A drone's motor sits on a round arm tube. Two of these parts, one above and one below, grip the tube and carry the motor.

Datum: the motor's axis, where it crosses the tube's centreline.
- Tube: 28 mm outside, 1.5 mm wall, rising 3° toward its outer end. The motor must stand upright.
- Motor underside 20 mm above the datum; a controller plate 20 mm below. Both have four M4 holes on a 50 mm circle, and M4 x 50 screws run up through everything.
- The tube has a 4.1 mm hole on top, 17.5 mm inboard of the axis, and one below, 17.5 mm outboard. They are there to fix its angle.
- Cables leave the tube's underside by a slot 20 mm long at the axis.
- Load: 140 N upward and 4.6 N m about the motor's axis.
- Low mass. 1,600 a year, preferably one shape.

The inclined groove decides the process: it must be true to the motor's face, so I mill both in 7075. Tilting the 28 mm groove by 3° lets the flat face stand level. Turned over, the same shape fits below, so one part number does both.

The block is 45 x 45 mm and 19.5 mm high. Two halves leave a 1 mm gap, so the screws grip the tube before the faces meet.

A 39 x 25 mm window passes the cables and saves mass. What stays is a 10 mm band at each end, joined by 3 mm walls. The bands are 35 mm apart between centres, so the motor's torque puts only 4.6 / 0.035 = 131 N on each. The screws pass through the bands, close beside the tube.

A 4 mm hole in one band holds a dowel that enters the tube's wall, so the motor cannot be clamped askew.

CAD program (build123d, mm):

```python
"""Motor clamp. Half of the clamp under a motor; its groove follows the arm's rise, so the motor stands upright. Its screws take 1 N m."""

import math
from build123d import *

CLEAR = {3: 3.4, 4: 4.5, 5: 5.5, 6: 6.6, 8: 8.1}  # clearance holes by thread size; this part uses only M4
DIHEDRAL = 3
TUBE_D = 28
CLAMP_SIDE, CLAMP_HALF, CLAMP_GAP = 45, 20, 1
CLAMP_WINDOW = (39, 25)
DOWEL_D = 4
DOWEL_Y = -17.5
MOTOR_PCD = 50
ALONG_TUBE = Rot(DIHEDRAL - 90, 0, 0)  # z along the arm tube, y downward


def turn(point, angle):
    c, s = math.cos(math.radians(angle)), math.sin(math.radians(angle))
    return (point[0] * c - point[1] * s, point[0] * s + point[1] * c)


def circle_of(diameter, count, start=45):
    return [turn((diameter / 2, 0), start + k * 360 / count) for k in range(count)]


with BuildPart() as clamp:
    with BuildSketch(Plane.XY.offset(CLAMP_GAP / 2)):
        RectangleRounded(CLAMP_SIDE, CLAMP_SIDE, 5)
        RectangleRounded(*CLAMP_WINDOW, 5, mode=Mode.SUBTRACT)
        with Locations(*circle_of(MOTOR_PCD, 4)):
            Circle(CLEAR[4] / 2, mode=Mode.SUBTRACT)
        with Locations((0, DOWEL_Y)):
            Circle(DOWEL_D / 2, mode=Mode.SUBTRACT)
    extrude(amount=CLAMP_HALF - CLAMP_GAP / 2)
    with Locations(ALONG_TUBE):
        Cylinder(TUBE_D / 2, 2 * CLAMP_SIDE, mode=Mode.SUBTRACT)

result = clamp.part
```
